An ECG recorder's console needs a printed facing round its screen and keys that can be wiped with disinfectant. Datum: the line where the flat deck meets the screen's slope, at mid-width. The slope rises 32 degrees, and the hollow between them has a 30 mm radius. The console is 296 wide, and the slope is 152 long.

Up the slope:
- screen window 142 x 98, centred at 66;
- five 11 mm keys at x 105, from 28 to 92 in steps of 16;
- two 17 mm keys at x ±105, 113 up;
- two 3 mm lamps at x -105, 71 and 82 up.

On the deck:
- keyboard 228 x 88, centred 60 forward;
- the opening for a knob begins 112 forward.

Keys move in and out by 0.6 mm and must not rub. 5,000 a year.

One sheet across deck and slope leaves no seam in the hollow, where liquid would collect. I use 0.3 mm PET film, which resists disinfectant and can be cut on a steel-rule die. It is set to the console's 30 mm curve beforehand, so that it doesn't spring off its adhesive.

The sheet is 252 mm wide. It runs 137 mm up the slope, past the highest keys, and 110 mm forward on the deck, where it ends just short of the knob's opening. The outer corners have an 8 mm radius, because sharp ones lift when wiped.

The key holes are 0.8 mm larger than the keys, which gives 0.4 mm all round. The screen has an open window, so no film dulls the picture. The keyboard's opening is 1 mm larger than the keyboard each way, which allows for placing both by hand.

CAD program (CadQuery, mm):

```python
"""Overlay. The brief's datum lies at x = 0, y = -27, z = 47; forward is -y."""

from math import cos, radians, sin, tan
import cadquery as cq


def pair(*spots):
    """Each spot on the left and on the right."""
    return [(side * x, *rest) for x, *rest in spots for side in (-1, 1)]


def polar(centre, r, angle):
    return centre[0] + r * cos(radians(angle)), centre[1] + r * sin(radians(angle))


CONSOLE_H = 47
SLOPE_Y = -27
SLOPE_ANGLE = 32
SLOPE_BLEND = 30
SLOPE = cq.Plane(
    origin=(0, SLOPE_Y, CONSOLE_H),
    xDir=(1, 0, 0),
    normal=(0, -sin(radians(SLOPE_ANGLE)), cos(radians(SLOPE_ANGLE))),
)
SCREEN_W = 142
SCREEN_H = 98
SCREEN_Y = 66
LAMP_D = 3
KEY_X, KEY_D, BIG_KEY_D = 105, 11, 17
KEYS, BIG_KEYS, LAMPS = [(KEY_X, 28 + 16 * i) for i in range(5)], pair((KEY_X, 113)), [(-KEY_X, 82), (-KEY_X, 71)]
OVERLAY_W, OVERLAY_T, OVERLAY_Y, OVERLAY_UP = 252, 0.3, -137, 137
OVERLAY_KNEE = (SLOPE_Y - OVERLAY_T / 2 * tan(radians(SLOPE_ANGLE / 2)), CONSOLE_H + OVERLAY_T / 2)
OVERLAY_END = polar(OVERLAY_KNEE, OVERLAY_UP, SLOPE_ANGLE)
KEYBOARD_W = 228
KEYBOARD_D = 88
KEYBOARD_Y = -87

# Bent sheet, drawn from the side: (y, z) points
bend = (SLOPE_Y - SLOPE_BLEND * tan(radians(SLOPE_ANGLE / 2)), CONSOLE_H + SLOPE_BLEND)
inner = SLOPE_BLEND - OVERLAY_T
overlay = (
    cq.Workplane("YZ")
    .moveTo(OVERLAY_Y, CONSOLE_H)
    .lineTo(bend[0], CONSOLE_H)
    .threePointArc(polar(bend, SLOPE_BLEND, SLOPE_ANGLE / 2 - 90), polar(bend, SLOPE_BLEND, SLOPE_ANGLE - 90))
    .lineTo(*polar(OVERLAY_END, OVERLAY_T / 2, SLOPE_ANGLE - 90))
    .lineTo(*polar(OVERLAY_END, OVERLAY_T / 2, SLOPE_ANGLE + 90))
    .lineTo(*polar(bend, inner, SLOPE_ANGLE - 90))
    .threePointArc(polar(bend, inner, SLOPE_ANGLE / 2 - 90), (bend[0], CONSOLE_H + OVERLAY_T))
    .lineTo(OVERLAY_Y, CONSOLE_H + OVERLAY_T)
    .close()
    .extrude(OVERLAY_W / 2, both=True)
)
overlay = overlay.faces("<Y or >Y").edges("not |X").fillet(8)

# Screen, keys and lamps
screen = cq.Sketch().rect(SCREEN_W, SCREEN_H).vertices().fillet(1.5).reset()
overlay = overlay.cut(
    cq.Workplane(SLOPE).center(0, SCREEN_Y).placeSketch(screen).extrude(1)
)
for spots, d in ((KEYS, KEY_D + 0.8), (BIG_KEYS, BIG_KEY_D + 0.8), (LAMPS, LAMP_D)):
    overlay = overlay.cut(cq.Workplane(SLOPE).pushPoints(spots).circle(d / 2).extrude(1))

# Keyboard
overlay = overlay.cut(
    cq.Workplane("XY", origin=(0, KEYBOARD_Y, CONSOLE_H))
    .rect(KEYBOARD_W + 1, KEYBOARD_D + 1)
    .extrude(1)
    .edges("|Z")
    .fillet(3)
)

result = overlay
```
